In a painting robot's wrist, a long shaft turns the first roll axis through this part. Datum: front face of the front bearing; z toward the shaft, in mm.

- Driven gear: module 1, 68 teeth, z 13 to 28, centre distance 44, ratio 3.4 to 1. The axis peaks at 60 N m.
- Two other gears, 70 across, turn on the same centre at z 29 to 44 and 51 to 66. Don't touch them.
- Needle bearings without inner rings: 10 bore at z 0 to 12, 12 bore at z 67 to 81.
- The shaft has a slit hexagon socket, 10.02 across flats and 32 deep, starting at z 83.5, which a clamp closes. They are joined inside the robot's arm, seen only through a slot, and the wrist turns this part into line.
- The part floats endwise with the shaft.
- Grease; 300 a year.

A ratio of 3.4 gives 20 teeth and 60 / 3.4 = 17.6 N m at this part, or 1.76 kN at the teeth. Over a 15 mm face that is about 370 MPa at the tooth root, which calls for case-hardened 16MnCr5. The needles run directly on the steel, so both journals need the hard case too, and they are ground.

The neck behind the teeth has to pass two gears of 35 mm radius at 44 mm centres. That leaves 9 mm, so the neck is 16 mm in diameter and clears them by 1 mm.

The tail is a hexagon 9.95 mm across flats. The small play lets it enter the socket, and the clamp then removes it. Its end is a 2.5 mm cone that centres it in the socket's mouth, while the wrist turns its flats into line. Its steps stand 1 mm clear of both bearings, because the part must float.

The blank is turned, the hexagon milled and the teeth hobbed before hardening.

CAD program (FreeCAD, mm):

```python
"""Roll pinion, the first (k = 0) of the wrist's three. The brief's z 0 lies at z 74 here."""

import math
import FreeCAD as App
import Part
from FreeCAD import Vector


def sin(degrees):
    return math.sin(math.radians(degrees))


def cos(degrees):
    return math.cos(math.radians(degrees))


def tan(degrees):
    return math.tan(math.radians(degrees))


def polar(radius, angle, z=0):
    return Vector(radius * cos(angle), radius * sin(angle), z)


FOREARM = 1010
UP = Vector(0, 0, 1)
LEAD = 0.4  # lead-in chamfer


def upright(profile):
    """The face of a section (r, z), to be revolved about z."""
    points = [Vector(r, 0, z) for r, z in profile]
    return Part.Face(Part.makePolygon(points + points[:1]))


def spur_teeth(module, teeth, backlash, z=0):
    """The face of an involute spur gear of 20 degrees, with a tooth on +x."""
    pitch = module * teeth / 2
    base, root, tip = pitch * cos(20), pitch - 1.25 * module, pitch + module

    def half(r):
        roll = math.acos(min(base / r, 1))
        return math.degrees((math.pi * module / 2 - backlash) / (2 * pitch) + tan(20) - math.radians(20) - math.tan(roll) + roll)

    start, edges = max(base, root), []
    for k in range(teeth):
        middle = 360 * k / teeth
        rise, fall = [[polar(r, middle + side * half(r), z) for r in (start, (start + tip) / 2, tip)] for side in (-1, 1)]
        feet = [polar(root, middle + side * half(start), z) for side in (-1, 1)]
        if start > root:
            edges.append(Part.LineSegment(feet[0], rise[0]).toShape())
        edges.append(Part.Arc(*rise).toShape())
        edges.append(Part.LineSegment(rise[2], fall[2]).toShape())
        edges.append(Part.Arc(*fall[::-1]).toShape())
        if start > root:
            edges.append(Part.LineSegment(fall[0], feet[1]).toShape())
        edges.append(Part.LineSegment(feet[1], polar(root, middle + 360 / teeth - half(start), z)).toShape())
    return Part.Face(Part.Wire(edges))


def hexagon(flats, z=0):
    corners = [polar(flats / cos(30) / 2, 60 * k, z) for k in range(6)]
    return Part.Face(Part.makePolygon(corners + corners[:1]))


HEX = 10
HEX_LENGTH = 20
SHAFT_ENDS = (216, 852.5)
HEX_PLAY = 0.05
HEX_POINT = 2.5
FRONT_BEARING, REAR_BEARING = (10, 14, 12), (12, 18, 14)  # each pinion lies between an HK1012 and an HK1214, and floats with its shaft
FRONT_AT = 74
WRIST_MODULE, WRIST_TEETH, RING_WIDTH = 1, (20, 68), 15
WRIST_BACKLASH = 0.05
RING_AT = (87, 103, 125)
BASE_END = RING_AT[2] + RING_WIDTH + 1


def tooth_gaps(teeth, start):
    """What the hob takes out of one of the wrist's spur gears."""
    blank = Part.makeCylinder(WRIST_MODULE * (teeth / 2 + 2), RING_WIDTH, Vector(0, 0, start))
    return blank.cut(spur_teeth(WRIST_MODULE, teeth, WRIST_BACKLASH, start).extrude(UP * RING_WIDTH))


PINION_BODY, PINION_HEX_AT = 16, FOREARM - SHAFT_ENDS[1] - 1
PINION_HEX = HEX_LENGTH + HEX_POINT


def wrist_pinion_profile():
    bottom, start, end = FRONT_AT + 0.5, RING_AT[0], RING_AT[0] + RING_WIDTH
    shoulder, tip = BASE_END - 1, PINION_HEX_AT + PINION_HEX
    front, body, rear = FRONT_BEARING[0] / 2, PINION_BODY / 2, REAR_BEARING[0] / 2
    blank = rear - 0.1
    gear = WRIST_MODULE * (WRIST_TEETH[0] + 2) / 2
    return [
        (0, bottom), (front - LEAD, bottom), (front, bottom + LEAD), (front, start),
        # the lead-ins run on past the tips of the teeth, and the hob takes the rest
        (gear - LEAD, start), (gear + LEAD, start + 2 * LEAD),
        (gear + LEAD, end - 2 * LEAD), (gear - LEAD, end),
        (body, end), (body, shoulder - LEAD), (body - LEAD, shoulder),
        (rear, shoulder), (rear, PINION_HEX_AT - 0.5),
        (blank, PINION_HEX_AT - 0.5), (blank, tip - HEX_POINT), (blank - HEX_POINT, tip),
        (0, tip),
    ]


pinion = upright(wrist_pinion_profile()).revolve(Vector(0, 0, 0), UP, 360)
pinion = pinion.cut(tooth_gaps(WRIST_TEETH[0], RING_AT[0]))

around_hex = Part.makeCylinder(HEX, PINION_HEX, Vector(0, 0, PINION_HEX_AT))
around_hex = around_hex.cut(hexagon(HEX - HEX_PLAY, PINION_HEX_AT).extrude(UP * PINION_HEX))
pinion = pinion.cut(around_hex)

result = pinion
Part.show(result)
```
